This skin closes the sides and back of a wheeled robot's base, takes knocks from furniture and carries three panel controls; 50 a year, indoors. With y rearwards from the drive axle, x from the middle and z from the ground, it continues a front skirt that ends at y 130 with outer faces at x ±283 and its lower edge at z 45, and fits under a deck whose underside lies at z 259, falling to 253 at y 130. It rests on M4-tapped lugs at x ±281 (y 160 and 487, z 62) and at y 603 (x ±142, z 131), lets a battery 251 mm wide pass at the rear between z 56 and 201, and takes 22 mm devices, which need 22.3 mm holes, at x 200 and −196 (z 225) and x −236 (z 205). A castor guard of 2 mm aluminium is bonded inside its lower edge at the rear and reaches from z 14 to 50.5 below the battery; a 2 mm hatch closes the battery's way from outside and shares the two rear screws.

One strip of sheet can make all three sides, which leaves no seam at the rear corners where knocks land. It is 2 mm aluminium 5052-H32, which bends without cracking at an inner radius of 6 mm, three times its thickness. All openings are laser-cut in the flat blank, about 1.5 m long, before the two bends.

The battery opening is 260 × 154 mm. It leaves 4.5 mm at each side of the pack, 4 mm below and 5 mm above. The strip of skirt under the opening is only 7 mm high and alone would yield at about 28 N in its middle, so the castor guard is bonded behind it before the skirt is fitted. The upper edge follows the deck's underside with a 0.1 mm gap, and the front edges stop 0.2 mm behind the front skirt.

Six 5 mm holes for the M4 screws take up 0.5 mm of error either way, since bends and welded lugs never agree exactly. The cut edges are brushed round by hand, and the skirt is painted.

The part in CadQuery (millimetres):

```python
"""Rear skirt."""

import cadquery as cq

BASE_X, BASE_FRONT, BASE_REAR, SKIRT_Z, SKIRT_SEAM = 283, -116, 605, 45, 130
SKIRT_SHEET, SKIRT_BEND = 2, 6
DECK_FRONT_Z, DECK_Z, DECK_LEVEL_Y, DECK_WALL = 224, 262, 290, 3
FRAME_Z = 51
FRAME_T = 3
WALL_X = 129
BRIDGE_Z = 205
FLOOR_Z = FRAME_Z + FRAME_T
LUG = (20, 50)
LUG_HOLE_Z = 8
HATCH_Z = 131


def deck_edge(y):
    return DECK_Z - (DECK_Z - DECK_FRONT_Z) * (max(DECK_LEVEL_Y - y, 0) / (DECK_LEVEL_Y - BASE_FRONT)) ** 2


def above_edge(under):
    """What lies above the deck's edge, lowered by under."""
    start = BASE_FRONT - 20
    return (
        cq.Workplane("YZ")
        .bezier([
            (start, deck_edge(start) - under),
            ((start + DECK_LEVEL_Y) / 2, DECK_Z - under),
            (DECK_LEVEL_Y, DECK_Z - under),
        ])
        .lineTo(700, DECK_Z - under)
        .lineTo(700, 400)
        .lineTo(start, 400)
        .close()
        .extrude(300, both=True)
    )


def bent_block(wall, front):
    """A block inside the skirt's outline by wall, its rear corners rounded."""
    rear = BASE_REAR - wall
    return (
        cq.Workplane("XY", origin=(0, (front + rear) / 2, SKIRT_Z))
        .rect(2 * (BASE_X - wall), rear - front)
        .extrude(300 - SKIRT_Z)
        .edges("|Z and >Y")
        .fillet(SKIRT_BEND + SKIRT_SHEET - wall)
    )


def rear_holes(places, diameter):
    return (
        cq.Workplane("XZ", origin=(0, BASE_REAR, 0))
        .pushPoints(places)
        .circle(diameter / 2)
        .extrude(SKIRT_SHEET)
    )


STOP_PLACE, SWITCH_PLACE, CHARGE_PLACE = (200, 225), (-196, 225), (-236, 205)

# battery opening
battery_opening = (
    cq.Workplane("XZ", origin=(0, 700, (FRAME_Z + BRIDGE_Z) / 2 + 1))
    .rect(2 * WALL_X + 2, BRIDGE_Z - FRAME_Z)
    .extrude(200)
    .edges("|Y")
    .fillet(2)
)

# screw holes for the frame's lugs, through both sides
lug_holes = (
    cq.Workplane("YZ")
    .pushPoints([(y, FLOOR_Z + LUG_HOLE_Z) for y in (160, 487)])
    .circle(5 / 2)
    .extrude(300, both=True)
)

hatch_x = WALL_X + FRAME_T + LUG[0] / 2

result = (
    bent_block(0, SKIRT_SEAM + 0.2)
    .cut(bent_block(SKIRT_SHEET, 0))
    .cut(above_edge(DECK_WALL + 0.1))
    .cut(battery_opening)
    .cut(rear_holes([STOP_PLACE, SWITCH_PLACE, CHARGE_PLACE], 22.3))  # IEC 60947-5-1 panel holes
    .cut(lug_holes)
    .cut(rear_holes([(-hatch_x, HATCH_Z), (hatch_x, HATCH_Z)], 5))
)
```
